Design the service door for the back of a control cabinet. It covers an opening whose raised rim measures 404 x 292 mm outside and stands 6 mm off the wall. A foam strip 10 wide and 5 thick, 408 x 296 mm outside, sits in the door and must be squeezed by 1.5 mm on that rim.

Positions from the door's middle, seen from outside, x to the right and y up:
- hinge axis at x = -215, 7 mm off the wall; two hinges at y = ±100, whose 4 mm thick feet reach 7 mm towards the door
- latch at (170, 0), body 22 mm with two flats 20 apart
- clip-in air filter at (-110, 60), cut-out 92 x 92
- M5 earth stud at (-170, -20)
- safety switch tongue, M4 screws at (100, 121.2) and (120, 121.2)

It is opened by hand, in a dusty workshop. 50 a year.

The rim and the squeezed strip put the door's inner face 6 + 5 - 1.5 = 9.5 mm off the wall. A flat sheet there would flex and leave the foam open to knocks, so the door is a shallow tray: 1.5 mm DC01, laser-cut and folded on all four sides.

The flanges make it 10 mm deep and end 1 mm off the wall. They stiffen the sheet, cover the strip, and give the hinges' feet an edge to be welded to at x = -208.

The tray measures 416 x 304 mm. That leaves 2.5 mm round the strip, enough to clear the inner bend radius of 1.5 mm. The flanges stop 4 mm short of each corner, so the corners stay open and need no welding.

All holes are cut with the blank. The latch's hole is 22.5 mm with flats 20.2 apart, so the latch can't turn.

The part in OpenSCAD (millimetres):

```openscad
// Door.

$fn = 96;

clearance_4 = 4.5;
cabinet_h = 360;
sheet_t = 1.5;
tube = 30;
bay_h = cabinet_h - 2 * tube;
door_l = 416;
door_h = 304;
door_depth = 10;
door_relief = 4;
latch_at = [170, 0];
latch_d = 22;
latch_flats = 20;
outlet_at = [-110, 60];
door_stud_at = [-170, -20];
door_switch_x = -110;
door_switch_pitch = 20;
blade_t = 2;
blade_drop = 22;
blade_foot = [32, 14];
rivet_nut_head = 0.8;
device_hole = 22.5;
fan_cutout = 92;

blade_at = [-door_switch_x, bay_h / 2 - rivet_nut_head - blade_drop - (blade_foot[1] - blade_t) / 2];  // the middle of its foot on the door

bend = 2 * sheet_t;
eps = 0.01;

module rounded_rectangle(l, h, r) {
    offset(r = r) square([l - 2 * r, h - 2 * r], center = true);
}

// A sheet with both edges bent down, its top at z = 0
module channel(across, along) {
    rotate([90, 0, 0])
        linear_extrude(along - 2 * door_relief, center = true)
            translate([0, -door_depth])
                difference() {
                    rounded_rectangle(across, 2 * door_depth, bend);
                    rounded_rectangle(across - 2 * sheet_t, 2 * (door_depth - sheet_t), bend - sheet_t);
                    translate([-across / 2 - eps, -door_depth - eps])
                        square([across + 2 * eps, door_depth + eps]);
                }
}

module cutouts() {
    translate(latch_at)
        intersection() {
            circle(d = device_hole);
            square([2 * latch_d, latch_flats + 0.2], center = true);
        }
    translate(outlet_at) square(fan_cutout, center = true);
    translate(door_stud_at) circle(d = 5);
    for (x = [-door_switch_pitch / 2, door_switch_pitch / 2])
        translate(blade_at + [x, 0]) circle(d = clearance_4);
}

difference() {
    union() {
        channel(door_l, door_h);
        rotate([0, 0, 90]) channel(door_h, door_l);
    }
    translate([0, 0, -sheet_t - eps])
        linear_extrude(sheet_t + 2 * eps) cutouts();
}
```
